- Job: the large wheel of a servo's second gear, which turns on a fixed pin standing on a post
- Datum: the lower face of its teeth, on the pin's axis
- Post: 6.6 mm across, top at 3.7
- Driven by a steel pinion: 12 teeth, module 0.3, 20°, shift +0.4, at 9.2 mm centres, height -0.5 to 1.95. Reduction about 4.1:1.
- Carries a 10-tooth pinion of module 0.4, 20°, shift +0.4, pointing up. Its lower end is turned to 4.3 mm over the tips and must pass on 0.25 N·m.
- Turning neighbours: a wheel overlaps below, top at -0.5; another above, underside at 6.5. A pinion 6.95 mm across stands 9.2 mm away, from height 2.0 up.
- Greased, reversing; 30,000 a year

The post stands where a flat wheel would have its hub, so the wheel becomes a dome over it. The inside is 7.2 mm across, 0.3 mm clear of the post all round. Its roof starts at 3.8, 0.1 mm above the post, and ends at 6.0, which leaves 0.5 mm to the wheel above. The dome's outside, 9.6 mm, passes the neighbouring pinion by 0.9 mm.

A 49-tooth rim gives 4.08:1. It is 15.15 mm across and 1.5 mm thick, and ends 0.5 mm below the neighbour that starts at 2.0.

The pinion is keyed by a star broached through the 2.2 mm roof, 0.02 mm tight over the tips, so torque doesn't depend on friction. A countersink on top starts the press. The wheel is turned from bar in one holding, so that dome and rim run true, then broached, hobbed and case-hardened on its teeth.

The model, in CadQuery:

```python
"""Domed wheel. Domed, so that it stands over the post that holds its pin."""

import math
import cadquery as cq

WHEEL_2 = (0.3, 49, -0.25, 0.03)
PINION_2 = (0.4, 10, 0.4, 0.02)
PRESSURE_ANGLE = 20
FACE_1 = 1.2
FACE_2 = 1.5
FACE_4 = 4
STAR_2 = (3.5, 4.3)
PRESS = 0.02  # interference over the tips of the star; light, because it closes the pinion's bore
EDGE = 0.1
DOME_D, DOME_BORE, DOME_ROOF = 9.6, 7.2, 2.2
BUSH_PROUD = 0.2
END_PLAY = 0.1
GEAR_GAP = 0.5  # between gears that pass each other; 0.25 of it is left when both have floated toward each other
DECK_SEAT = 20.3
DECK_T = 2.3
DECK_TOP = DECK_SEAT + DECK_T
GEAR_1_Z = DECK_TOP + BUSH_PROUD + END_PLAY
WHEEL_2_Z = GEAR_1_Z + FACE_1 + GEAR_GAP
GEAR_3_Z = WHEEL_2_Z + FACE_2 + GEAR_GAP
PINION_3_FACE = FACE_4 + GEAR_GAP
WHEEL_3_Z = GEAR_3_Z + PINION_3_FACE
DOME_TOP = WHEEL_3_Z - GEAR_GAP


def polar(radius, degrees):
    return radius * math.cos(math.radians(degrees)), radius * math.sin(math.radians(degrees))


def tip_d(gear):
    module, teeth, shift, _ = gear
    return module * (teeth + 2 + 2 * shift)


def root_d(gear):
    module, teeth, shift, _ = gear
    return module * (teeth - 2.5 + 2 * shift)


def flank(gear, inner_d, outer_d):
    """An involute flank as (radius, degrees from the tooth's middle), from the root outward."""
    module, teeth, shift, thinning = gear
    alpha = math.radians(PRESSURE_ANGLE)
    base = module * teeth / 2 * math.cos(alpha)
    half = (math.pi / 2 + 2 * shift * math.tan(alpha) - thinning / module) / teeth + math.tan(alpha) - alpha
    radii = [(inner_d + (outer_d - inner_d) * k / 5) / 2 for k in range(6)]
    rolls = [math.sqrt(max((r / base) ** 2 - 1, 0)) for r in radii]
    return [(r, math.degrees(half - t + math.atan(t))) for r, t in zip(radii, rolls)]


def toothed(gear, inner_d=None, outer_d=None):
    """The outline of a spur gear, with a tooth on +x; its tips end just outside the blank."""
    side = flank(gear, inner_d or root_d(gear), outer_d or tip_d(gear) + 0.04)
    (root, root_half), (tip, tip_half), pitch = side[0], side[-1], 360 / gear[1]
    outline = cq.Workplane("XY").moveTo(*polar(root, -root_half))
    for middle in (k * pitch for k in range(gear[1])):
        outline = (
            outline
            .spline([polar(r, middle - a) for r, a in side[1:]], includeCurrent=True)
            .threePointArc(polar(tip, middle), polar(tip, middle + tip_half))
            .spline([polar(r, middle + a) for r, a in reversed(side[:-1])], includeCurrent=True)
            .threePointArc(polar(root, middle + pitch / 2), polar(root, middle + pitch - root_half))
        )
    return outline.close()


def turned(points):
    """A turned piece from the (diameter, z) corners of its section."""
    return (
        cq.Workplane("XZ")
        .polyline([(d / 2, z) for d, z in points])
        .close()
        .revolve(360, (0, 0), (0, 1))
    )


def wheel(gear, corners, mate, star):
    """The pinion enters from above, where the star is countersunk."""
    top, mouth = max(z for _, z in corners), star[1] / 2 + EDGE
    countersink = cq.Solid.makeCone(0, mouth, mouth, pnt=cq.Vector(0, 0, top - mouth))
    return (
        turned(corners)
        .cut(cq.Workplane(obj=countersink))
        .intersect(toothed(gear).extrude(top), clean=True)
        .cut(toothed(mate, star[0], star[1] - PRESS).extrude(top))
    )


def wheel_rim(gear, face):
    tip = tip_d(gear)
    return [(tip - 2 * EDGE, 0), (tip, EDGE), (tip, face - EDGE), (tip - 2 * EDGE, face)]


top = DOME_TOP - WHEEL_2_Z
corners = [(0, top - DOME_ROOF), (DOME_BORE, top - DOME_ROOF), (DOME_BORE, 0), *wheel_rim(WHEEL_2, FACE_2),
           (DOME_D, FACE_2), (DOME_D, top), (0, top)]

result = wheel(WHEEL_2, corners, PINION_2, STAR_2)
```
